A pole-top 12 kV breaker stands on two steel cross-arms. Its mechanism sits in a stainless box, and this part closes one end of the box and carries that end on its cross-arm. Heights count from the cross-arm's top.

- Bolt places: two, 168 mm apart, 20 mm outside the box's end face. Each takes an M8 bolt with a 24 mm washer. Cross-arms may be several millimetres out of place.
- Box section to be closed: 208 mm wide, top at 215.6 mm, upper corners of 7 mm radius, walls 3 mm.
- Two bars along the box's lower edges end on the inner face. They lie 101 to 116 mm from the middle, at heights of 40.6 to 60.6 mm.
- A bearing boss 30 mm across passes through on the centre line, at 80.6 mm.
- Load: half of up to 175 kg, and half the pull of three jumpers, 500 N each, 765 mm up and across the bolt places.
- Rain and dew for years; IP54.
- 600 a year.

Wall and foot are one piece of 3 mm stainless 304, laser-cut and folded once, so no weld lies between the wall and its foot. At 600 a year a press tool wouldn't pay.

The upper part follows the box's section, which lets the seam run along a flush edge. Below, the plate widens from 208 to 226 mm. At 208 mm it would cover only 3 mm of each 15 mm bar. At 226 mm it leaves a 3 mm step for the weld.

The slots are 23 x 13 mm, so an M8 bolt can sit 7.5 mm off across the box and 2.5 mm off along it. At 20 mm from the wall, the 24 mm washer stays 4 mm clear of the bend's 4 mm inside radius.

The jumpers can lift one slot with 3 × 500 × 0.765 / 2 / 0.168 = 3.4 kN, or about 3 kN after the weight. That bends the foot between washer and wall. It is the plate's weakest place and has to be load-tested.

The model, in CadQuery:

```python
"""Near end plate.

Its outer face lies on y = 0, and its foot points to -y. The cross-arm's top lies on z = SOLE, so heights here are 4.4 mm more than those counted from it.
"""

import cadquery as cq

BOX_X = 104
BOX_Y = 430
ROOF = 220
HOOD_T, HOOD_R, END_T = 3, 4, 3
FOOT_X, FOOT_REACH, FOOT_FLARE, SOLE = 113, 37, (65, 90), 4.4
FOOT_SLOT, FOOT_BOLT = (23, 13), (84, 450)  # two slots 23 x 13; the bolts' places count from the middle of the box
FOOT_R = 4  # inside radius of the bend
LOCK = (0, 85)

flank = [(FOOT_X, SOLE + 10), (FOOT_X, FOOT_FLARE[0]), (BOX_X, FOOT_FLARE[1]), (BOX_X, ROOF)]

plate = (
    cq.Workplane("XZ")
    .polyline(flank + [(-x, z) for x, z in flank[::-1]])
    .close()
    .moveTo(*LOCK)
    .circle(30.2 / 2)
    .extrude(-END_T)
    .edges("|Y and >Z")
    .fillet(HOOD_R + HOOD_T)
)

bend_top = SOLE + END_T + FOOT_R
foot = (
    cq.Workplane("YZ")
    .moveTo(-FOOT_REACH, SOLE)
    .lineTo(-FOOT_R, SOLE)
    .tangentArcPoint((END_T, bend_top), relative=False)
    .lineTo(END_T, SOLE + 10)
    .lineTo(0, SOLE + 10)
    .lineTo(0, bend_top)
    .tangentArcPoint((-FOOT_R, SOLE + END_T), relative=False)
    .lineTo(-FOOT_REACH, SOLE + END_T)
    .close()
    .extrude(FOOT_X, both=True)
)

slots = (
    cq.Workplane("XY", origin=(0, 0, SOLE))
    .pushPoints([(s * FOOT_BOLT[0], BOX_Y - FOOT_BOLT[1]) for s in (-1, 1)])
    .slot2D(*FOOT_SLOT)
    .extrude(END_T)
)

result = plate.union(foot).cut(slots)
```
